Bottom plate of a hollow clamping beam that projects from a column. Datum: x from the column's front, y from the weld line, z up from the column's seat.

- Column seat: x -500 to -4, y -80 to -350. Four M20 x 45 bolts come up through 23 mm at x -430 and -80, y -130 and -290. Dowels of 12 mm stand 17 mm high at x -465 and -45, y -210. A 40 mm cable duct opens at x -255, y -210.
- Roof sheet and end plates are welded on, from x -490 to 1,995; the roof's feet stand at y -88 and -349.
- Underneath: nine M12 bolts of the finger carrier, x 347 to 1,867, y -318; four M6 hose screws at x 253 and 1,961, y -103 and -195.
- Outer edge, for adjusting plates: M8 pairs, 26 mm apart, at z 17, x 285, 715, 805, 1,255, 1,345 and 1,775.
- The hose pushes up 40 N/mm at y -149; the carrier pulls down 22 N/mm.
- 15 a year.

The plate must stay flat over 2.5 m and hold threads for everything that hangs below. I cut it by plasma from 30 mm S355, 2,485 x 265 mm, and weld it into the beam. After stress relief the whole underside is milled to leave 28 mm, so column seat and finger carrier share one plane.

Bending doesn't set the thickness: between the roof's feet the hose causes only about 10 MPa. The threads do. An M20 x 45 bolt passes 23 mm of column and leaves 22 mm to grip, which needs a plate about this thick.

The front dowel has a round hole of 12.03 mm. The rear one has a slot 2 mm longer than wide and 20 mm deep, so an error in dowel spacing can't stop the beam from seating. M12 holes are tapped through; M6 and M8 holes are 15 mm deep. The model leaves the long edges sharp; they must be broken by 0.3 mm after milling, as hands meet them.

The model, in build123d:

```python
"""Near sole."""

import math
from build123d import *

NEAR, FAR = -1, 1
SIDES = (NEAR, FAR)
CUT = Mode.SUBTRACT
SKIM = 2  # milled off each seat of a weldment after welding


def sin(a):
    return math.sin(math.radians(a))


def cos(a):
    return math.cos(math.radians(a))


def grid(us, vs):
    return [(u, v) for u in us for v in vs]


def four(du, dv, u=0, v=0):
    return grid((u - du, u + du), (v - dv, v + dv))


def row(first, pitch, count):
    return [first + pitch * k for k in range(count)]


DUCTS = grid([-255], (-210, 210))
DUCT_D = 40
BEAM_X = (-490, 1995)
SOLE_V, SOLE_T = (85, 350), 30 - SKIM
BEAM_BOLTS = grid((-430, -80), (130, 290))
BEAM_DOWELS, DOWEL_D, DOWEL_SLOT = grid((-465, -45), [210]), 12, (2, 20)  # the rear dowel floats in a long hole
BANK_X = 1107
NEST_SCREW_V = 318
NEST_SCREW_X = row(-760, 190, 9)
SPACER_X = (-822, -392, -302, 148, 238, 668)
SPACER_HOLE = 13
SPACER_TOP = 17
HOSE_V = (74, 224)
HOSE_L = 1684
HOSE_CLAMP = 24
HOSE_SCREWS = four((HOSE_L + HOSE_CLAMP) / 2, 46, 0, sum(HOSE_V) / 2)


def across(axis, a):
    return {"x": Plane.YZ.offset(a), "y": Plane.XZ.offset(-a), "z": Plane.XY.offset(a)}[axis]


WAYS = {"x": (1, 0, 0), "y": (0, 1, 0), "z": (0, 0, 1), "-x": (-1, 0, 0), "-y": (0, -1, 0), "-z": (0, 0, -1)}


def facing(way, a, points, datum=Location()):
    """Places on the face at a, with their z along way."""
    return [datum * Plane(across(way[-1], a).from_local_coords(p), z_dir=WAYS[way]).location for p in points]


def outline(corners):
    """A sketch through corners (u, v) or (u, v, radius)."""
    points, spans = [Vector(c[:2]) for c in corners], []
    for k, (corner, p) in enumerate(zip(corners, points)):
        if len(corner) == 2:
            spans.append((p, None, p))
            continue
        a, b = (points[k - 1] - p).normalized(), (points[(k + 1) % len(points)] - p).normalized()
        half, r = a.get_angle(b) / 2, corner[2]
        reach = r * cos(half) / sin(half)
        spans.append((p + a * reach, p + (a + b).normalized() * (r / sin(half) - r), p + b * reach))
    with BuildSketch() as sketch:
        with BuildLine():
            for (start, middle, end), following in zip(spans, spans[1:] + spans[:1]):
                if middle is not None:
                    ThreePointArc(start, middle, end)
                if (following[0] - end).length > 1e-6:
                    Line(end, following[0])
        make_face()
    return sketch.sketch


def rect(u0, u1, v0, v1, r=0):
    return [(u, v, r) if r else (u, v) for u, v in ((u0, v0), (u1, v0), (u1, v1), (u0, v1))]


def centred(w, h, r=0, at=(0, 0)):
    return rect(at[0] - w / 2, at[0] + w / 2, at[1] - h / 2, at[1] + h / 2, r)


def prism(axis, a0, a1, *outlines, mode=Mode.ADD):
    """Sketches extruded along an axis."""
    faces = [across(axis, min(a0, a1)) * face for corners in outlines for face in outline(corners).faces()]
    extrude(faces, abs(a1 - a0), dir=WAYS[axis], mode=mode)


def block(x0, x1, y0, y1, z0, z1, mode=Mode.ADD):
    with Locations(((x0 + x1) / 2, (y0 + y1) / 2, (z0 + z1) / 2)):
        Box(abs(x1 - x0), abs(y1 - y0), abs(z1 - z0), mode=mode)


def boss(axis, a0, a1, d, points=((0, 0),), mode=Mode.ADD):
    with Locations(*facing(axis, (a0 + a1) / 2, points)):
        Cylinder(d / 2, abs(a1 - a0), mode=mode)


def holes(axis, a0, a1, d, points=((0, 0),)):
    boss(axis, a0, a1, d, points, CUT)


def seats(way, a, d, points, depth):
    """Reamed holes with a lead-in of 0.5."""
    with Locations(*facing(way, a, points)):
        CounterSinkHole(d / 2, d / 2 + 0.5, depth, 90)


def dowel_slot(side):
    (x, v), d = BEAM_DOWELS[0], DOWEL_D + 0.06
    return centred(d + DOWEL_SLOT[0], d, d / 2, (x, side * v))


side = NEAR

def in_bank(points):
    return [(BANK_X - side * x, side * v) for x, v in points]

with BuildPart() as part:
    block(*BEAM_X, side * SOLE_V[0], side * SOLE_V[1], 0, SOLE_T)
    holes("z", 0, SOLE_T, 20, [(x, side * v) for x, v in BEAM_BOLTS])
    seats("-z", 0, DOWEL_D + 0.03, [(BEAM_DOWELS[1][0], side * BEAM_DOWELS[1][1])], SOLE_T)
    prism("z", 0, DOWEL_SLOT[1], dowel_slot(side), mode=CUT)
    holes("z", 0, SOLE_T, 12, in_bank(grid(NEST_SCREW_X, [NEST_SCREW_V])))
    holes("z", 0, 15, 6, in_bank(HOSE_SCREWS))
    holes("y", side * SOLE_V[1], side * (SOLE_V[1] - 15), 8, [(BANK_X - side * (x + dx), SPACER_TOP) for x in SPACER_X for dx in (-SPACER_HOLE, SPACER_HOLE)])
    holes("z", 0, SOLE_T, DUCT_D, [DUCTS[SIDES.index(side)]])

result = part.part
```
